Needed: the piece that holds a satellite receiver on top of a drone's mast.

Set z = 0 at the receiver's flat underside, on the mast's axis. The receiver is a round puck 55 mm across and 33 g, with a compass inside, so nothing magnetic may come near it. Its underside has no screw holes. Its cable leaves from the side. The mast is a plain aluminium rod 5 mm in diameter that comes up from below. The puck must sit square to it, because a tilted compass reads wrong.

Flight loads are only about 1 N, but the mast is folded by hand at every packing and the puck will get knocked. 500 a year.

The puck can only be bonded, so the head gives it a flat disc 30 mm across, about 700 mm² of glue area. It stays well inside the puck's 55 mm edge.

The material is 6061-T6 aluminium, which does not disturb the compass. The head is turned, with the stem and its bore cut on one axis, and then faced square to that axis where the puck sits. The disc is 2 mm thick.

Below it a stem 8 mm across reaches 14 mm down the rod. The bore is 5.1 mm for a 5 mm rod, which leaves 0.05 mm of glue all round, and it is blind, so the rod stops against the disc and sets the height. The bond covers π × 5 × 14 = 220 mm². That is far more than flight needs, and the length is there for knocks to the side.

CAD program (CadQuery, mm):

```python
"""Mast head."""

import cadquery as cq

BOND = 0.1  # glue line on the diameter
MAST_D = 5
MAST_GRIP = 14
HEAD_D = 30
HEAD_T = 2
HEAD_STEM = 8

result = (
    cq.Workplane("XY")
    .circle(HEAD_D / 2)
    .extrude(-HEAD_T)
    .union(cq.Workplane("XY").circle(HEAD_STEM / 2).extrude(-(HEAD_T + MAST_GRIP)))
    .cut(
        cq.Workplane("XY", origin=(0, 0, -HEAD_T))
        .circle((MAST_D + BOND) / 2)
        .extrude(-MAST_GRIP)
    )
)
```
